A sprung bolt locks each folding arm of a spraying drone. We need the piece that a finger pulls to withdraw it: six per machine, 720 a year.

Datum: the top of the bolt, which is 8 mm in diameter, level, and tapped M3 straight through. The deck's upper face lies 11 mm above. Your part goes in from above after the deck is closed, through a deck slot 5 mm wide and a slot 4.4 mm wide in the metal below it, whose top is 8 mm above the datum.

The bolt travels 3.8 mm. The ends of the lower slot stop your part and so limit the travel; that slot is 7.8 mm long in all. The bolt is drawn inboard, and it locks the arm folded as well as spread. Folded up, the arm's collar stands 9 to 10 mm outboard of the tapped hole's axis, from the deck to 6.5 mm above it.

Spring force is 6 to 10 N. Users wear gloves, and pesticide drift settles on it.

It screws in from above, so it is one turned piece: thread, stem and head. Stainless 303 turns well and stands up to the spray.

The stem is 4 mm. In a slot 7.8 mm long that leaves just the bolt's 3.8 mm of travel, and it runs free in the 4.4 mm width. It is 11.5 mm long, so the head clears the deck by 0.5 mm and does not drag. The head is 11 mm across and 6 mm high, enough for a gloved fingertip to push sideways while the arm is spread. With the arm folded, the collar leaves only about 4 mm in front of the head, and no finger gets in. The head must then be pinched by its flanks and pulled, and a smooth rim would slip in a wet glove. So the rim has a straight knurl over its full 4.5 mm height: 43 grooves at 0.8 mm pitch, 0.3 mm deep, which lie across the pull. The head is chamfered above and below it, so that no burr cuts the glove.

The M3 end is 5 mm long, with a 2.3 mm relief under the shoulder so that the stem seats on the bolt. That relief is the weakest section: 10 N at the head's mid-height, 14.5 mm up, gives 145 N mm and about 120 MPa, which 303 bears. That is the spring alone. Once the stem meets the slot's end, a hand can pull harder: at 50 N the slot's top edge takes 40 N, which leaves 50 x 14.5 - 40 x 8 = 405 N mm. The relief by itself would see about 340 MPa, and 303 yields at about 240. So the shoulder must carry it: tightened to 0.3 N m, with thread locker, it is pressed onto the bolt with about 500 N. At the tapped hole's radius of 1.5 mm it then lifts only above 750 N mm.

CAD program (FreeCAD, mm):

```python
"""Latch knob."""

import FreeCAD as App
import Part
from FreeCAD import Vector

PLATE = 3
UPPER_BAY = 50
PIN_Z = 13
BOLT_D = 8
KNOB_D = 11
KNOB_H = 6
KNOB_STEM = 4
KNOB_THREAD = 5
KNURL = (43, 0.3)  # grooves round the rim, at 0.8 pitch, and their depth


def lathe(section):
    """Revolves a half section of (diameter, height) about z."""
    points = [Vector(d / 2, 0, h) for d, h in section]
    flat = Part.Face(Part.makePolygon(points + points[:1]))
    return flat.revolve(Vector(0, 0, 0), Vector(0, 0, 1), 360)


KNOB_SEAT = PIN_Z + BOLT_D / 2
KNOB_UNDER = UPPER_BAY / 2 + PLATE + 0.5 - KNOB_SEAT
KNOB_RELIEF = (-1, 0, 2.3)
KNOB_OUTSIDE = [(2.3, -KNOB_THREAD), (3, 0.35 - KNOB_THREAD), (3, 0), (KNOB_STEM, 0), (KNOB_STEM, KNOB_UNDER), (KNOB_D - 1, KNOB_UNDER), (KNOB_D, KNOB_UNDER + 0.5), (KNOB_D, KNOB_UNDER + KNOB_H - 1), (KNOB_D - 2, KNOB_UNDER + KNOB_H)]


def groove(start, end, floor, left, right):
    return [(left, start), (floor, start), (floor, end), (right, end)]


part = lathe([(0, -KNOB_THREAD), *KNOB_OUTSIDE[:2], *groove(*KNOB_RELIEF, 3, KNOB_STEM), *KNOB_OUTSIDE[4:], (0, KNOB_UNDER + KNOB_H)])

# a square on its corner cuts a groove of 90 degrees
r, depth = KNOB_D / 2, KNURL[1]
corners = [(r + depth, 0), (r, depth), (r - depth, 0), (r, -depth), (r + depth, 0)]
square = Part.Face(Part.makePolygon([Vector(x, y, KNOB_UNDER) for x, y in corners]))
cutter = square.extrude(Vector(0, 0, KNOB_H))
knurl = [cutter.rotated(Vector(0, 0, 0), Vector(0, 0, 1), (i + 0.5) * 360 / KNURL[0]) for i in range(KNURL[0])]

result = part.cut(knurl).removeSplitter()
Part.show(result)
```
